At its lower end a hanging leg carries a cradle that dips into paint-line baths. A pair of these parts joins the leg to the cradle's 30 mm hinge pin. The leg is a tube, 120 mm wide and 80 mm through, that ends 130 mm above the pin and must stay open there to drain. The pair sits on the tube's two wide faces and holds the cradle's bearing between them. One leg passes on at most 6 kN along its length and 0.9 kN across it. Plan for 96 pieces a year.

Flat plates on the tube's wide faces give the 80 mm fork directly and leave the tube's end open for draining.

Each is laser-cut from 10 mm stainless 316, as it is immersed at every dip. It is 96 mm wide, 12 mm inside the tube's edge on either side, so a fillet weld can run along both long edges. It reaches 300 mm above the pin, a lap of 170 mm on the tube.

The lower end is a half round of 48 mm radius about the pin, which leaves no corner to catch as the cradle turns. Beside the 30 mm bore, 66 mm of width remains: 3,000 / 660 = 4.5 MPa for half the leg's pull. The pin bears with 10 MPa. The bore is drilled in line through the pair after welding, so that the pin enters freely.

The model, in CadQuery:

```python
"""Foot cheek."""

import cadquery as cq

CHEEK_T = 10
FOOT_CHEEK_W = 96
FOOT_CHEEK_L = 300
KNUCKLE_PIN_D = 30

result = (
    cq.Workplane("XY")
    .moveTo(-FOOT_CHEEK_W / 2, 0)
    .threePointArc((0, -FOOT_CHEEK_W / 2), (FOOT_CHEEK_W / 2, 0))
    .lineTo(FOOT_CHEEK_W / 2, FOOT_CHEEK_L)
    .lineTo(-FOOT_CHEEK_W / 2, FOOT_CHEEK_L)
    .close()
    .moveTo(0, 0)
    .circle(KNUCKLE_PIN_D / 2)
    .extrude(CHEEK_T)
)
```
